A floor toy weighing 300 g runs on two driven wheels, so we need 400,000 a year. This is the wheel's body; a soft tyre is stretched over it.

Datum is the tyre's inner side face, measured outwards. The tyre is 4 mm wide and 18 mm across. Its free bore is 13.6 mm, with a groove in the middle 1 mm wider across. The steel axle is 2 mm thick, knurled near its end, and ends at 3 mm. The housing's wall is at -2.2 mm, and the wheel must not rub on it.

The tyre slips on the floor at about 19 mN m for both wheels together. The child must not be able to reach the axle's end. Indoor floors only.

The tyre must neither creep nor come off, so the rim is 14 mm across, 0.4 mm more than the tyre's bore, with a bead 0.5 mm high in the middle that fills its groove.

The hub runs inwards to -1.95 mm, which leaves 0.25 mm to the housing. That gives the 1.97 mm bore a depth of 4.95 mm to grip the knurl. The bore is blind, so the axle's end stops the wheel in its place, and a 1 mm cap covers the steel.

Between hub and rim the wheel is dished from outside down to a 1.5 mm web, which keeps the walls near one thickness and avoids sink marks. ABS is stiff enough for a load of 1.5 N a wheel. The mould parts on the bead, so both sides of the rim draw freely, and the gate in the middle of the cap fills the wheel evenly.

The model, in CadQuery:

```python
"""Drive wheel."""

import cadquery as cq

WALL = 1.5
PRESS_BORE = 1.97
LEAD_IN = 0.3
PIN_TAPER = 0.01
RIM_D = 14
WHEEL_WIDTH = 4
WHEEL_X = 11
CASE_X = 8.8
DRIVE_AXLE_LENGTH = 28
WHEEL_PLAY = 0.25


def cored_hole(d, deep, lead=LEAD_IN, taper=PIN_TAPER):
    """A blind hole down from z = 0, with a lead-in and the taper of its core pin."""
    return (
        cq.Workplane("XZ")
        .polyline([(0, 0), (d / 2 + lead, 0), (d / 2, -lead), (d / 2 - taper * deep, -deep), (0, -deep)])
        .close()
        .revolve(360, (0, 0, 0), (0, 1, 0))
    )


TYRE_SEAT = [(RIM_D / 2, 0), (RIM_D / 2, 1.2), (RIM_D / 2 + 0.5, 1.7), (RIM_D / 2 + 0.5, 2.3), (RIM_D / 2, 2.8), (RIM_D / 2, WHEEL_WIDTH)]
rim = TYRE_SEAT
hub_from = CASE_X + WHEEL_PLAY - WHEEL_X
axle_end = DRIVE_AXLE_LENGTH / 2 - WHEEL_X
lean = 0.1

inner = rim[-1][0] - 1.4
wheel = (
    cq.Workplane("XZ")
    .polyline([(0, hub_from), (2.3, hub_from), (2.4, 0), *rim, (inner, WHEEL_WIDTH), (inner - lean, WALL), (2.4, WALL), (2.3, WHEEL_WIDTH), (0, WHEEL_WIDTH)])
    .close()
    .revolve(360, (0, 0, 0), (0, 1, 0))
    .cut(cored_hole(PRESS_BORE, axle_end - hub_from, taper=0).mirror("XY").translate((0, 0, hub_from)))
)

result = wheel
```
